The foam cleaning rollers of our pool cleaner need a core, four to a machine, 80,000 a year. Measure y from the machine's centreline. The core may fill y 8 to 140. At the outer end it is turned by a wheel's hexagon, which reaches from y 140 in to y 126. It is 13 mm across flats at y 140 and tapers by 0.6 degrees a side to 12.7 mm near its tip. At the inner end a separate plug, made to suit your bore, closes it and runs on the axle. The fixed axle is 7.94 mm and passes right through. A foam sleeve 88 mm across is stretched over the core, bored to match, and must not slip when wet. A jammed roller can take 4.4 N m. Note that the whole machine weighs only 7 N under water, so trapped air matters. Pool water is chlorinated.

A hollow tube 132 mm long suits moulding, and PP is cheap and indifferent to chlorine. The wall is 2.5 mm. The outside tapers from 53.5 mm at the open inner end to 51 mm at the closed one, which frees it from the mould and lets the sleeve be pushed on.

Wet foam cannot be trusted to grip by friction. Eight ribs, 1.4 mm proud, bite into it and push it round. They stop 24 mm short of the closed end, where the sleeve starts on.

Sealed, four tubes would hold about 0.85 litres of air and lift 8 N, more than the machine weighs. So six 9 mm holes in the end wall let the water in and out.

The hexagonal socket is 14.5 mm deep with a flared mouth. Its floor has an 8.5 mm hole that centres the tube on the axle until the wheel goes in.

The model, in OpenSCAD:

```openscad
// Roller tube. It is drawn along Z: z here is the brief's y, measured from the machine's centreline.

$fn = 96;

DRAFT = 0.7;
SKIN = 2.5;
AXLE_D = 7.94;
ROLLER_Y = [8, 145.4];
TUBE_D = 51;
DRIVE_HEX = 13;
DRIVE_Y = [126, 140];
TUBE_RIBS = 8;
FLOOD_D = 9;
FLOOD_R = 16.8;
FLOOD_HOLES = 6;
EPS = 0.01;

function slope(degrees) = tan(degrees);

function polar(radius, degrees, centre = [0, 0]) =
    centre + radius * [cos(degrees), sin(degrees)];

function tube_radius(y, inset = 0) =
    TUBE_D / 2 - inset + (DRIVE_Y[1] - y) * slope(0.55);

// A disc, or a hexagon measured across its flats, extruded from a to b; it narrows toward b by the draft.
module prism(across, a, b, lean = DRAFT, sides = $fn) {
    h = abs(b - a);
    k = sides == 6 ? 1 / cos(30) : 1;
    translate([0, 0, a])
        mirror([0, 0, b < a ? 1 : 0])
            cylinder(h = h, r1 = k * across / 2, r2 = k * (across / 2 - h * slope(lean)), $fn = sides);
}

// A cutter whose mouth at a reaches past the face that it opens.
module pocket(across, a, b, lean = DRAFT, sides = $fn) {
    prism(across + 2 * EPS * slope(lean), a + (b < a ? EPS : -EPS), b, lean, sides);
}

// Chamfer at the mouth of a hole; depth has the sign of the way in.
module lead_in(d, mouth, depth) {
    pocket(d + 2 * abs(depth), mouth, mouth + 1.2 * depth, 45);
}

SOCKET_FLOOR = DRIVE_Y[0] - 0.5;

y0 = ROLLER_Y[0];
y1 = DRIVE_Y[1];

module body(r = 2, lean = 0.55) {
    centre = [tube_radius(y1) - r * (1 - sin(lean)) / cos(lean), y1 - r];
    steps = 24;
    rotate_extrude()
        polygon(concat(
            [[0, y0], [tube_radius(y0), y0]],
            [for (k = [0:steps]) polar(r, lean + (90 - lean) * k / steps, centre)],
            [[0, y1]]
        ));
}

module rib() {
    inner = 20;
    length = tube_radius(y0) + 1.4 - inner;
    width = 3.8;
    height = y1 - 24 - y0;
    taper = 2 * height * slope(0.55);
    translate([inner + length / 2, 0, y0])
        linear_extrude(height = height, scale = [1 - taper / length, 1 - taper / width], slices = 1)
            square([length, width], center = true);
}

difference() {
    union() {
        difference() {
            union() {
                body();
                // Ribs bite into the foam and drive it
                for (k = [0:TUBE_RIBS - 1])
                    rotate([0, 0, k * 360 / TUBE_RIBS]) rib();
            }
            pocket(2 * tube_radius(y0, SKIN), y0, y1 - SKIN, 0.55);
            lead_in(2 * tube_radius(y0, SKIN), y0, 0.8);
        }
        // The socket's floor centres the tube on the axle until the wheel's hexagon is in
        prism(DRIVE_HEX + 5.5, y1 - 1, SOCKET_FLOOR - SKIN, sides = 6);
    }
    pocket(DRIVE_HEX + 0.25, y1, SOCKET_FLOOR, 0.6, sides = 6);
    pocket(DRIVE_HEX + 1.65, y1, y1 - 1, 45, sides = 6);
    pocket(AXLE_D + 0.6, SOCKET_FLOOR, SOCKET_FLOOR - SKIN - EPS, 0);
    lead_in(AXLE_D + 0.6, SOCKET_FLOOR - SKIN, 1);
    for (k = [0:FLOOD_HOLES - 1])
        translate(polar(FLOOD_R, (k + 0.5) * 360 / FLOOD_HOLES))
            pocket(FLOOD_D, y1, y1 - SKIN - EPS, 0);
}
```
